A clasp loop on a box should flip fully open once a thumb has swung it about halfway, and stay there instead of flopping about. Provide the spring, hidden in the clasp's housing.

Datum: the loop's pivot axis; "out" is away from the box.
- Housing: 11 mm wide inside. Its front's inner face is 2.6 mm out, its top 10.4 mm up and its floor 1.6 mm down. The back is open to the box's wall, 2.8 mm in, but a ledge starts 1.8 mm in from the axis near the top.
- Loop: inside the housing it is a flat bar, 0.5 mm thick, with a straight edge 10.4 mm wide and 1.4 mm from the axis. Shut, that edge points up and leans 33 degrees out. It turns outward and down by 133 degrees to the open position.

Press on the edge with about 11 N when shut. Nothing may need fastening. The box is wiped with ethanol and opened daily for years; 20,000 a year.

The room is tall and shallow, which suits a hairpin leaf: one leg lies on the housing's front and the other bears on the bar's edge. The housing traps it, so it needs no fixing.

It is hard 301 stainless strip, 0.3 x 10 mm, which needs no plating. The fold is 4.2 mm over its outside and fits between the front and the ledge. Its inside radius of 1.8 mm is six thicknesses, gentle enough for hard strip folded across the grain. The legs are 9.2 mm long and end about 1 mm below the pivot, so the turning edge stays on the leaf well past the dead point; the leaf then lies on the flat of the bar and holds the loop open.

At 11 N the fold sees 11 N x 8.8 mm / 0.15 mm³ = about 650 MPa, well within hard 301. The legs close to 20.5 degrees in place; the strip is folded 12 degrees more open to give the preload. The tips have rounded corners.

CAD program (OpenSCAD, mm):

```openscad
// Clasp spring, drawn as it sits in the housing, not as folded.
// Origin: centre of the fold, 0.5 mm out and 8.3 mm up from the loop's pivot axis.
// Out is -Y, up is +Z.

$fn = 96;

spring_t = 0.3;
spring_w = 10;
spring_r = 1.8;
spring_leg = 9.2;
spring_corner = 0.5;
spring_pinch = 20.5;

r = spring_r + spring_t / 2;
eps = 0.01;

// Points of the fold, from the straight leg over the top to the pinched leg
function fold(radius, steps = 64) = [
    for (i = [0 : steps])
        let (a = 180 - i * (180 + spring_pinch) / steps)
            radius * [cos(a), sin(a)]
];

function reversed(points) = [for (i = [len(points) - 1 : -1 : 0]) points[i]];

module profile() {
    outer = fold(r + spring_t / 2);
    inner = fold(r - spring_t / 2);
    straight = [0, -spring_leg];
    pinched = -spring_leg * [sin(spring_pinch), cos(spring_pinch)];

    polygon(concat(
        [outer[0] + straight],
        outer,
        [outer[len(outer) - 1] + pinched, inner[len(inner) - 1] + pinched],
        reversed(inner),
        [inner[0] + straight]
    ));
}

// Rounds both corners at the end of a leg that hangs down from the origin
module corner_cutters() {
    for (side = [0, 1])
        mirror([side, 0, 0])
            translate([spring_w / 2 - spring_corner, 0, spring_corner - spring_leg])
                rotate([90, 0, 0])
                    linear_extrude(spring_t + 2 * eps, center = true)
                        difference() {
                            translate([0, -spring_corner - eps])
                                square(spring_corner + eps);
                            circle(spring_corner);
                        }
}

difference() {
    rotate([90, 0, 90])
        linear_extrude(spring_w, center = true)
            profile();

    translate([0, -r, 0])
        corner_cutters();
    rotate([-spring_pinch, 0, 0])
        translate([0, r, 0])
            corner_cutters();
}
```
